A 55 inch television hangs on two of these, one above the other, between the uprights of a moving cockpit.

Each is bolted to two clamps by M8 screws, 424 mm apart and level. Take the midpoint between them as datum. The television's M6 screws are 400 mm apart, centred, and lie 28 mm below the M8 line. 7 mm spacers stand between this part and the set, so whatever you design must be flat there. The next television may have its holes 300 mm apart, and the uprights are never perfectly spaced, so allow sideways adjustment.

The set weighs 16.5 kg and the platform adds 0.5 g, so the pair carries about 245 N. The set is 1243 mm wide and hides the part from the front, but staff handle it from behind. Pieces over 300 mm are deburred by hand here. 200 a year.

About 245 N on four screws is little, and each screw sits close to a clamp. A flat laser-cut plate of 3.42 mm S235 will do: 580 x 98 mm, with 10 mm corners.

A round 9 mm hole and a slot of 15 x 9 mm lying sideways, 424 mm apart on the centre line, take the clamp screws. Two round holes leave each M8 screw 0.5 mm each way, so with them the plate takes up only 1 mm of error in the uprights' spacing, and the television's slots don't help there. The slot takes up 3 mm more each way, which makes 4 mm. The television's screws go through slots of 24 x 7 mm lying sideways. That gives an M6 screw about 9 mm of adjustment each way from the middle.

The television's slots lie in two rows, 28 mm above and below the centre line, so the plate fits either way up. Columns at ±200 mm suit this set, and those at ±150 mm a set with holes 300 mm apart. There are further columns at ±70, ±110 and ±255 mm.

The plate is too long to tumble, so outline, slots and hole get a 0.3 mm edge break, brushed on before powder coating.

CAD program (CadQuery, mm):

```python
"""Television rail."""

import cadquery as cq

STOUT = 3.42
CLEAR = {3: 3.4, 4: 4.5, 5: 5.5, 6: 6.6, 8: 9}
EDGE_BREAK = 0.3  # on sheet pieces too large to tumble
POST_Y = 212
TV_RAIL, TV_SLOT, TV_SLOT_ROW, TV_SLOTS = (580, 98), (24, 7), 28, (70, 110, 150, 255)
CLAMP_SLOT = 15  # at one end only; takes up error in the uprights' spacing
VESA = 400
SIDES = (-1, 1)


def break_edges(sheet):
    """Breaks the outline, windows, slots and larger holes of a sheet piece on both faces, as brushing does before the coat."""
    return sheet.faces("<Z or >Z").edges().chamfer(EDGE_BREAK)


def make_tv_rail(brushed=True):
    slots = [(side * x, row * TV_SLOT_ROW) for x in (*TV_SLOTS, VESA / 2) for side in SIDES for row in SIDES]
    rail = (
        cq.Workplane("XY")
        .rect(*TV_RAIL)
        .extrude(STOUT)
        .edges("|Z")
        .fillet(10)
        .faces(">Z")
        .workplane(origin=(0, 0, STOUT))
        .pushPoints(slots)
        .slot2D(*TV_SLOT)
        .cutThruAll()
        .pushPoints([(POST_Y, 0)])
        .slot2D(CLAMP_SLOT, CLEAR[8])
        .cutThruAll()
        .pushPoints([(-POST_Y, 0)])
        .hole(CLEAR[8])
    )
    return break_edges(rail) if brushed else rail


result = make_tv_rail()
```
